Background: a belt-driven linear axis ends in a plate that closes its profile and also pulls the belt tight. Sizes run from the middle of the profile's back.

- Profile: 102 mm wide; M4 threads in its end at ±45.5 mm, 10 and 42.5 mm up.
- Cover: it reaches over this plate. Its underside is 66 mm up between ±24 mm, slopes to 58 mm up at ±29.5 mm and stays there out to ±40.5 mm. Two M3 screws come down through it at ±16 mm, 5 mm beyond the profile's end.
- Idler fork: two M4 threads at ±6.5 mm, 30 mm up, in a face 4 mm inside the profile's end. Screws draw it outward by up to 4 mm, against 250 N.
- No screw head stands out at the end.
- 400 a year.

One plate can close the end, carry the cover and anchor the belt's pull. I mill it from 6061, 10 mm thick. That puts the cover's M3 threads in the middle of its edge.

The outline follows the 102 mm profile with 4 mm corners. Its crown rises to 66 mm, under the cover, and keeps a little under 1 mm from the cover's slopes.

Six M4 heads sink 4.4 mm: four hold the plate, and two in the middle pull the fork. Turning the middle pair from outside tightens the belt. The pull bends the plate between its side screws: 125 N x 39 mm over a modulus of about 975 mm³ is 5 MPa, so 10 mm is ample.

CAD program (OpenSCAD, mm):

```openscad
// Tension cap.

$fn = 96;
eps = 0.01;

PITCH = 0.5;      // M3, ISO metric coarse
CLEAR = 4.5;      // M4
HEAD_ROOM = 7.5;  // M4
FLUSH = 4.4;      // depth of a counterbore that hides the head
MODULE_W = 102;
MODULE_H = 68;
SHOULDER_H = 56;
HALF = MODULE_W / 2;
PORT_X = 45.5;
PORT_H = [10, 42.5];
COVER_T = 2;
COVER_LOW = 58;
COVER_SCREW_X = 16;
COVER_RIB = [29.5, 24];  // the thick edges begin here, below and above
CAP_T = 10;
CAP_R = 4;
CROWN_R = 8;
CAP_H = MODULE_H - COVER_T;
TENSION = [6.5, 30];

function both(half, middle = 0) = [middle - half, middle + half];

// A whole outline from its right half. Each point is [x, y, corner radius].
function mirrored(points) = concat(
    points,
    [for (i = [len(points) - 1 : -1 : 0]) [-points[i][0], points[i][1], points[i][2]]]
);

function unit(v) = v / norm(v);
function flat(p) = [p[0], p[1]];

// The arc of radius r that rounds the corner q between p and n.
function corner(p, q, n, r, steps = 24) =
    let (
        u = unit(p - q),
        v = unit(n - q),
        half = acos(u * v) / 2,
        centre = q + unit(u + v) * r / sin(half),
        start = q + u * r / tan(half) - centre,
        from = atan2(start[1], start[0]),
        turn = sign(v[0] * u[1] - v[1] * u[0]) * (180 - 2 * half),
        way = -turn
    )
    [for (i = [0 : steps])
        let (a = from - sign(cross(u, v)) * abs(way) * i / steps)
        centre + r * [cos(a), sin(a)]];

module rounded(points) {
    count = len(points);
    polygon([
        for (i = [0 : count - 1])
            each corner(
                flat(points[(i + count - 1) % count]),
                flat(points[i]),
                flat(points[(i + 1) % count]),
                points[i][2]
            )
    ]);
}

// A blind M3 thread, down from the origin.
module tapped(thread, depth) {
    translate([0, 0, -depth])
        cylinder(d = thread, h = depth + eps);
    translate([0, 0, -depth - 2.5 * PITCH])
        cylinder(d = thread - PITCH, h = depth + 2.5 * PITCH + eps);
}

// A screw hole from the front face, with its head sunk.
module counterbored(sink, depth) {
    rotate([-90, 0, 0]) {
        translate([0, 0, -eps])
            cylinder(d = CLEAR, h = depth + 2 * eps);
        translate([0, 0, -eps])
            cylinder(d = HEAD_ROOM, h = sink + eps);
    }
}

// A plate from y = 0 to t with the outline of the module. Its crown rises from foot to top.
module cap_plate(t, back, foot, top) {
    translate([0, t, 0])
        rotate([90, 0, 0])
            linear_extrude(height = t)
                rounded(mirrored([
                    [HALF, back, CAP_R],
                    [HALF, SHOULDER_H, CAP_R],
                    [foot[0], foot[1], CROWN_R],
                    [top[0], top[1], CROWN_R]
                ]));
}

module end_cap() {
    difference() {
        cap_plate(CAP_T, 0, [COVER_RIB[0] - 0.4, COVER_LOW - 0.7], [COVER_RIB[1] - 0.8, CAP_H]);
        for (x = both(PORT_X), z = PORT_H)
            translate([x, 0, z])
                counterbored(FLUSH, CAP_T);
        for (x = both(COVER_SCREW_X))
            translate([x, CAP_T / 2, CAP_H])
                tapped(3, 7.5);
    }
}

difference() {
    end_cap();
    for (x = both(TENSION[0]))
        translate([x, 0, TENSION[1]])
            counterbored(FLUSH, CAP_T);
}
```
